At the top of a small belt lift, a head must hold the pulley's bearing bush beside the column, let it turn for tensioning and then lock it. Take the pulley's axis at the head's front as datum (X right, Y back, Z up): the bush is 9.97 mm across with its centre at X 0.6 and its 12 mm rim behind Y 11.5, while the column offers a ledge at Z -6.5, a left side at X 8, an upright face at Y 0.5 and M2 threads at X 14.5, Y 3.4 and 8.6. A sensor board lies at Y 11.5, from X -15 to 19 and down to Z -31.5, with M2 screws at X -12 and 9.5, Z -4; a moving bar rises in front of it between X -4.1 and 1.9, up to a 6 mm buffer under the head; a panel needs a 2.5 mm dowel at X -12, Z 3.5, pointing forward. The belt pulls down with 32 N at Y -4, or 68 N at stall, and 90 heads are made a year.

The head overhangs the column, so 68 N at 8 mm from the column's edge tries to tip it. The two M2 screws, 6.5 mm inside that edge, hold it with 68 × 8 / 6.5 = 84 N between them.

I mill it from 6061-T6, 34.5 × 11.5 × 13 mm without its leg, and leave it bare. The 10 mm bore leaves 1.5 mm of wall above and below. A slit of 0.8 mm runs from the bore to the left end, and an M2.5 screw from the top closes it on the bush, so the tension can be set first and locked afterwards.

A step of 0.5 mm in the front face bears on the column's left side and fixes the head sideways. The screws' heads lie in counterbores.

A leg 5 mm wide and 3 mm thick reaches 16 mm down at the left to back the board. It stays 5.9 mm clear of the moving bar. Its inner corner has a 2.5 mm radius for the cutter.

The part in FreeCAD (millimetres):

```python
"""Head."""

import math
import FreeCAD as App
import Part
from FreeCAD import Vector

PITCH = {2: 0.4, 2.5: 0.45, 3: 0.5}
TAP_DRILL = {2: 1.6, 2.5: 2.05, 3: 2.5}
CLEARANCE = {2: 2.4, 2.5: 2.9, 3: 3.4}  # ISO 273, medium
SUNK_HEAD = {2: (4.48, 1.24, 1.3), 2.5: (5.6, 1.55, 1.5)}  # ISO 10642
LEAD_IN = 0.3
PRESS = 0.02  # the hole for the m6 dowel is reamed so much under size; the bush's seat is not
DRILL_POINT = 118
COLUMN_AT = Vector(8, 37, 0)
COLUMN_T = 11.5
TOP_LINE_X = 6.5
PIN_D, PIN_L = 2.5, 10
HEAD_T, HEAD_H = 11.5, 13
HEAD_X0, HEAD_X1 = -15, COLUMN_AT.x + COLUMN_T
HEAD_STEP = 0.5  # a shoulder in its front face bears on the column's left side
HEAD_SCREW_Y, HEAD_SINK_D, HEAD_SINK = (3.4, 8.6), 4.4, 2.5  # DIN 974
PROP_W, PROP_T, PROP_L, PROP_BLEND = 5, 3, 16, 2.5  # the leg that backs the board
SLIT_W, LOCK_X = 0.8, -8.5
HEAD_PIN_X, HEAD_PIN_Z, HEAD_PIN_PROUD = -12, 3.5, 6
BUSH_BORE = 10
ECCENTRIC = 0.6
BOARD_HOLES = [(12, -4), (-9.5, -4)]


class Holes:
    """Equal holes: where they enter, the way they run."""

    def __init__(self, at, way, d, depth, kind="drill", through=False, sink=0, bore=()):
        self.at = at
        self.way = way
        self.d = d
        self.depth = depth
        self.kind = kind  # drill, flat (bottom), ream or tap
        self.through = through
        self.sink = sink  # diameter of a 90 degree countersink
        self.bore = bore  # counterbore: diameter, depth

    @property
    def mouth(self):
        return self.sink or {"tap": self.d + LEAD_IN, "ream": self.d + 2 * LEAD_IN}.get(self.kind, 0)

    @property
    def drill_d(self):
        return TAP_DRILL[self.d] if self.kind == "tap" else round(self.d - 0.2 * (self.kind == "ream"), 1)

    @property
    def drill_depth(self):
        return self.depth + (3 * PITCH[self.d] if self.kind == "tap" else 0.6 * (self.kind == "ream"))

    def cutter(self):
        """The room of one hole, from the origin down."""
        r = self.d / 2
        if self.bore:
            points = [(self.bore[0] / 2, 0), (self.bore[0] / 2, -self.bore[1]), (r, -self.bore[1])]
        else:
            points = [(self.mouth / 2, 0), (r, r - self.mouth / 2)] if self.mouth else [(r, 0)]
        points.append((r, -self.depth))
        if self.through or self.kind == "flat":
            points.append((0, -self.depth))
        else:
            if self.kind != "drill":
                points += [(self.drill_d / 2, -self.depth), (self.drill_d / 2, -self.drill_depth)]
            points.append((0, -self.drill_depth - self.drill_d / 2 / math.tan(math.radians(DRILL_POINT / 2))))
        profile = Part.makePolygon([Vector(x, 0, z) for x, z in [(0, 0), *points, (0, 0)]])
        return Part.Face(profile).revolve(Vector(0, 0, 0), Vector(0, 0, 1), 360)


BACK, FRONT, DOWN = (0, 1, 0), (0, -1, 0), (0, 0, -1)
BUSH_SEAT = Holes([(ECCENTRIC, 0, 0)], BACK, BUSH_BORE, HEAD_T, "ream", True)
HEAD_SCREWS = Holes([(COLUMN_AT.x + TOP_LINE_X, y, HEAD_H / 2) for y in HEAD_SCREW_Y], DOWN, CLEARANCE[2], HEAD_H, through=True, bore=(HEAD_SINK_D, HEAD_SINK))
LOCK_HOLE = Holes([(LOCK_X, HEAD_T / 2, HEAD_H / 2)], DOWN, CLEARANCE[2.5], HEAD_H / 2, "flat", sink=SUNK_HEAD[2.5][0])
LOCK_TAP = Holes(LOCK_HOLE.at, DOWN, 2.5, HEAD_H, "tap", True)
HEAD_PIN = Holes([(HEAD_PIN_X, 0, HEAD_PIN_Z)], BACK, PIN_D - PRESS, PIN_L - HEAD_PIN_PROUD, "ream")
BOARD_BOLT = Holes([(-x, 0, z) for x, z in BOARD_HOLES[:1]], BACK, CLEARANCE[2], HEAD_T, through=True)
BOARD_TAP = Holes([(-x, HEAD_T, z) for x, z in BOARD_HOLES[1:]], FRONT, 2, 5.5, "tap")
HEAD_OUTLINE = [
    (HEAD_X0, -HEAD_H / 2 - PROP_L), (HEAD_X0 + PROP_W, -HEAD_H / 2 - PROP_L), (HEAD_X0 + PROP_W, -HEAD_H / 2),
    (HEAD_X1, -HEAD_H / 2), (HEAD_X1, HEAD_H / 2), (HEAD_X0, HEAD_H / 2),
]


def cutters(*sets):
    placed = []
    for holes in sets:
        turn = App.Rotation(Vector(0, 0, -1), Vector(*holes.way))
        for at in holes.at:
            cutter = holes.cutter()
            cutter.Placement = App.Placement(Vector(*at), turn)
            placed.append(cutter)
    return placed


outline = Part.makePolygon([Vector(x, 0, z) for x, z in HEAD_OUTLINE + HEAD_OUTLINE[:1]])
head = Part.Face(outline).extrude(Vector(0, HEAD_T, 0))
corner = Vector(HEAD_X0 + PROP_W, HEAD_T / 2, -HEAD_H / 2)
head = head.makeFillet(PROP_BLEND, [e for e in head.Edges if e.CenterOfMass.distanceToPoint(corner) < 1e-4])
# the leg is thinned from the front
head = head.cut(Part.makeBox(2 * PROP_W, HEAD_T - PROP_T, PROP_L, Vector(HEAD_X0, 0, -HEAD_H / 2 - PROP_L)))
# the step that sets it against the column
head = head.cut(Part.makeBox(COLUMN_T, HEAD_STEP, HEAD_H, Vector(COLUMN_AT.x, 0, -HEAD_H / 2)))
head = head.removeSplitter()
for cutter in cutters(BUSH_SEAT, HEAD_SCREWS, LOCK_HOLE, LOCK_TAP, HEAD_PIN, BOARD_BOLT, BOARD_TAP):
    head = head.cut(cutter)
head = head.removeSplitter()
# the bush goes in from the rear
rim = [
    e for e in head.Edges
    if isinstance(e.Curve, Part.Circle)
    and abs(e.Curve.Radius - BUSH_BORE / 2) < 1e-4
    and abs(e.CenterOfMass.y - HEAD_T) < 1e-4
]
head = head.makeChamfer(LEAD_IN, rim)
# the slit that lets the lock screw close the bore on the bush
head = head.cut(Part.makeBox(-HEAD_X0, HEAD_T, SLIT_W, Vector(HEAD_X0, 0, -SLIT_W / 2)))

result = head.removeSplitter()
Part.show(result)
```
